This body hangs in a spray bottle's neck and houses its pump and pressure store. Heights run down from its flange's top face, offsets from the neck's axis. It fits a recess 30.1 across and 2.6 deep, above a foam ring on a neck with a 26 mouth. Its outlet enters a 5.0 socket, 6.5 deep, 8.5 in front. The pump piston (bore 15, 3 behind) works to 14.7 down with a 5.2 stroke; air must enter the bottle as it moves. The store piston (bore 14, 3 in front) starts 26.6 down and travels 12, spilling after 11; a cap with a 16 plug closes the store 70.1 down. Two discs, 5 across and 1 thick, held by 6.5 retainers, serve as inlet and check valves. A 4 mm dip tube ends 29.1 down, 8.6 behind. Peak pressure 5.5 bar, in water; 2,000,000 a year.

Side by side, the two cylinders would be some 36 wide and could not pass the 26 mouth. One below the other, each offset 3, they span 24.1.

PP, injection-moulded in one piece, needs no joint between pump and store. Two long cores form the bores, which open by 0.5° a side so that the cores draw. The barrel's wall is 1.55: 0.55 × 7.5 / 1.55 = 2.7 MPa. The shell steps from 17.6 to 18.2 across lower down, where its bore has widened and the cap's plug needs a socket.

The flange, 30.2 across, presses into the recess on a ring barb and is itself the foam's seat. The outlet spigot is 5.1, for a 0.1 press. Two 1.2 side holes let air into the bottle and spill the full store. A ridge on the pump's floor fills the hollow under the piston and drives out air, which helps priming.

The part in CadQuery (millimetres):

```python
"""Pump body. Heights (_Z) are above the bottle's floor, with the flange's top face at 115.1; places (_Y) are behind the neck's axis."""

from math import radians, sin, tan
import cadquery as cq

DRAFT = 0.6
SLOPE = tan(radians(DRAFT))
WALL = 1.4
PLAY = 0.2  # between moulded faces that pass each other
GRIP = 0.1  # on the diameter of press fits
RING = 0.12  # height of the ring barbs that keep press fits from working loose
LIP_L, LIP_LEAD, BORE_SLOPE = 2.8, 0.15, tan(radians(0.5))
LIP_Z = 111.5
GASKET_T = 1.5
GASKET_SQUEEZE = 0.5
PUMP_Y, PUMP_BORE, PISTON_H, PISTON_WALL, HOLLOW_H = 3, 15, 8.5, 1.5, LIP_L + 0.3
FLANGE_D, FLANGE_T, FLANGE_BARB, SEAL_Z = 30.2, 2.6, 0.65, LIP_Z + GASKET_T - GASKET_SQUEEZE
DECK_Z = SEAL_Z + FLANGE_T  # underside of the deck that roofs the recess, against which the bottle's neck clamps the flange
PISTON_Z = DECK_Z - 1 - PISTON_H  # at rest the piston stays clear of the deck, so that its barbs bear no load
STEM_D = 7
VENT_D = 1.2
VENT_Z = PISTON_Z + 3.8
RISER_Y = -8.5
RISER_BORE = 2.6
SPIGOT_D = 5
SPIGOT_L = 6.5
PIVOT_Y = 15.5
SWING = 24
CAM_ARM = PIVOT_Y - PUMP_Y
TILT = radians(SWING / 2)  # of the trigger that drives the pump, from rest to half stroke
STROKE = 2 * CAM_ARM * sin(TILT)
FLOOR_Z = PISTON_Z - STROKE
INLET_Y = 7
PORT_D = 2.4
DISC_T = 1
LIFT = 0.8
CAGE_D = 5.6
RETAINER_D, RETAINER_L, RETAINER_BARB, LEG_L = 6.4, 2.8, 2.1, 2.2
CAGE_L = DISC_T + LIFT + LEG_L
INLET_Z, CHECK_Z = FLOOR_Z - CAGE_L - RETAINER_L - 0.1, FLOOR_Z - 1.6  # the seats
STORE_Y = -3
STORE_D = 17.6
STORE_END_D = 18.2
STORE_STEP_Z = 68
STORE_END_Z = 45
STORE_BORE = 14
ROOF_Z = 92.1
CROWN_Z = 88.5
SPILL_TRAVEL = 11
WELD_D = 16
WELD_L = 2.5
STORE_LIP_Z = CROWN_Z + LIP_L - LIP_LEAD
TUBE_D = 4
TUBE_Y = 8.6
TUBE_TOP_Z = 86
SOCKET_L = 7


def turn(*profile, y=0):
    """Revolves (radius, height) corners about the upright axis at y."""
    return cq.Workplane("XZ", origin=(0, y, 0)).polyline(profile).close().revolve(360, (0, 0, 0), (0, 1, 0))


def barb(d, crest, way=1, y=0):
    """The ring barb on a plug of diameter d, or its groove in a socket; the flank that holds lies that way, at 30 degrees to strip"""
    root, tip = d / 2 - 0.2, d / 2 + RING
    return turn((root, crest - way * 1.9), (tip - 0.02, crest - way * 0.4), (tip, crest), (root, crest + way * 0.55), y=y)


def pump_bores():
    """The hollows of the pump body that open upward, and those that open downward."""
    pump, store, seat, cage, port, tube = PUMP_BORE / 2, STORE_BORE / 2, RETAINER_D / 2, CAGE_D / 2, PORT_D / 2, TUBE_D / 2
    mouth, socket, shelf = STORE_END_Z + WELD_L, TUBE_TOP_Z - SOCKET_L, CHECK_Z - CAGE_L
    # a ridge on the floor fills the piston's hollow, and drives its air out through the gaps at the two valves
    hub, crest = STEM_D / 2 + PISTON_WALL, FLOOR_Z + HOLLOW_H - 0.5
    ridge = (
        turn((hub + PLAY, FLOOR_Z), (hub + 0.5, crest), (pump - 1.05, crest), (pump - 0.85, FLOOR_Z), y=PUMP_Y)
        .edges(">Z")
        .fillet(0.3)
    )
    back, front = PUMP_Y - pump - 1, PUMP_Y + pump + 1
    gaps = (
        cq.Workplane("XY", origin=(0, 0, FLOOR_Z))
        .polyline([(port - 0.3, back), (seat + 1.2, front), (-seat - 1.2, front), (0.3 - port, back)])
        .close()
        .extrude(HOLLOW_H, taper=-DRAFT)
    )
    ridge = ridge.cut(gaps)
    upper = (
        turn((0, FLOOR_Z), (pump, FLOOR_Z), (pump + BORE_SLOPE * (DECK_Z - 1 - FLOOR_Z), DECK_Z - 1), (pump + 0.45, DECK_Z), (0, DECK_Z), y=PUMP_Y)
        .union(turn(
            (0, INLET_Z - WALL), (port, INLET_Z - WALL), (port, INLET_Z), (cage - 0.05, INLET_Z), (cage, INLET_Z + CAGE_L), (seat, INLET_Z + CAGE_L),
            (seat + SLOPE * RETAINER_L, FLOOR_Z - 0.1), (seat + 0.15, FLOOR_Z), (0, FLOOR_Z), y=INLET_Y))
        .union(barb(RETAINER_D, INLET_Z + CAGE_L + RETAINER_BARB, y=INLET_Y))
        .cut(ridge)
        .union(turn((0, ROOF_Z), (RISER_BORE / 2 - 0.2, ROOF_Z), (RISER_BORE / 2 + 0.1, DECK_Z + SPIGOT_L), (0, DECK_Z + SPIGOT_L), y=RISER_Y))
    )
    lower = (
        turn((0, STORE_END_Z), (WELD_D / 2 + 0.05, STORE_END_Z), (WELD_D / 2, mouth), (store + BORE_SLOPE * (ROOF_Z - mouth), mouth), (store, ROOF_Z),
             (seat + 1.1, ROOF_Z), (seat + 1, CROWN_Z), (seat + 0.4, CROWN_Z), (seat + SLOPE * RETAINER_L, shelf - RETAINER_L),
             (seat, shelf), (cage, shelf), (cage - 0.05, CHECK_Z),
             (port, CHECK_Z), (port, FLOOR_Z), (0, FLOOR_Z), y=STORE_Y)
        .union(barb(RETAINER_D, shelf - RETAINER_BARB, -1, y=STORE_Y))
        # lets the liquid out of the boss on which the piston rests
        .union(cq.Workplane("XY", origin=(0, STORE_Y, CROWN_Z)).box(STORE_BORE - 3, 2, 2.4, centered=(True, True, False)))
        # a ring in the socket bites into the dip tube
        .union(turn(
            (0, socket), (tube + 0.2, socket), (tube - 0.1, socket + 1.5), (tube - 0.1, TUBE_TOP_Z - 1.4), (tube - 0.2, TUBE_TOP_Z - 0.8),
            (tube - 0.1, TUBE_TOP_Z - 0.5), (tube - 0.1, TUBE_TOP_Z), (tube - 0.3, TUBE_TOP_Z),
            (tube - 0.37, INLET_Z - WALL), (0, INLET_Z - WALL), y=TUBE_Y))
    )
    return upper, lower


barrel, pocket, spigot = PUMP_BORE / 2 + 1.55, RETAINER_D / 2 + 1.2, (SPIGOT_D + GRIP) / 2
socket_z, under = TUBE_TOP_Z - SOCKET_L, FLOOR_Z - WALL
upper, lower = pump_bores()
body = (
    turn((0, STORE_END_Z), (STORE_END_D / 2, STORE_END_Z), (STORE_END_D / 2, STORE_STEP_Z - 2),
         (STORE_D / 2, STORE_STEP_Z + 2), (STORE_D / 2, ROOF_Z + WALL - 0.2),
         (pocket, ROOF_Z + WALL + 0.2), (pocket, FLOOR_Z), (0, FLOOR_Z), y=STORE_Y)
    .union(turn((0, under - 0.5), (barrel, under + 0.1), (barrel, DECK_Z), (0, DECK_Z), y=PUMP_Y))
    # the flange covers the bottle's lip, and is the gasket's seat
    .union(turn((0, SEAL_Z - 0.2), (FLANGE_D / 2, SEAL_Z), (FLANGE_D / 2, DECK_Z - 0.5), (FLANGE_D / 2 - 0.15, DECK_Z), (0, DECK_Z)))
    .union(barb(FLANGE_D, SEAL_Z + FLANGE_BARB, -1))
    .union(turn((0, INLET_Z - WALL - 1.5), (pocket - 0.4, INLET_Z - 0.5), (pocket, INLET_Z + CAGE_L - 1), (pocket, FLOOR_Z), (0, FLOOR_Z), y=INLET_Y))
    .union(cq.Workplane("XY", origin=(0, TUBE_Y, socket_z)).circle((TUBE_D + 2.2) / 2).extrude(INLET_Z - socket_z))
    .union(turn(
        (0, ROOF_Z), (spigot + 0.4, ROOF_Z), (spigot + 0.4, DECK_Z - 1), (spigot, DECK_Z - 1), (spigot, DECK_Z + 0.5),
        (spigot - SLOPE * (SPIGOT_L - 1), DECK_Z + SPIGOT_L - 0.5), (spigot - 0.3, DECK_Z + SPIGOT_L), (0, DECK_Z + SPIGOT_L), y=RISER_Y))
    # a web ties them together
    .union(
        cq.Workplane("YZ")
        .polyline([(RISER_Y, socket_z + 1), (TUBE_Y, socket_z + 1), (TUBE_Y, SEAL_Z), (RISER_Y, SEAL_Z)])
        .close()
        .extrude(1, both=True)
    )
    .cut(upper)
    .cut(lower)
    # at rest it lies between the piston's lips
    .cut(cq.Workplane("YZ", origin=(0, PUMP_Y, VENT_Z)).circle(VENT_D / 2).extrude(barrel + 1))
    # a port spills what the full accumulator can't take, and lets the air out of its spring's room
    .cut(
        cq.Workplane("YZ", origin=(0, STORE_Y, STORE_LIP_Z - SPILL_TRAVEL - VENT_D / 2))
        .circle(VENT_D / 2)
        .extrude(-STORE_D)
    )
)

result = body
```
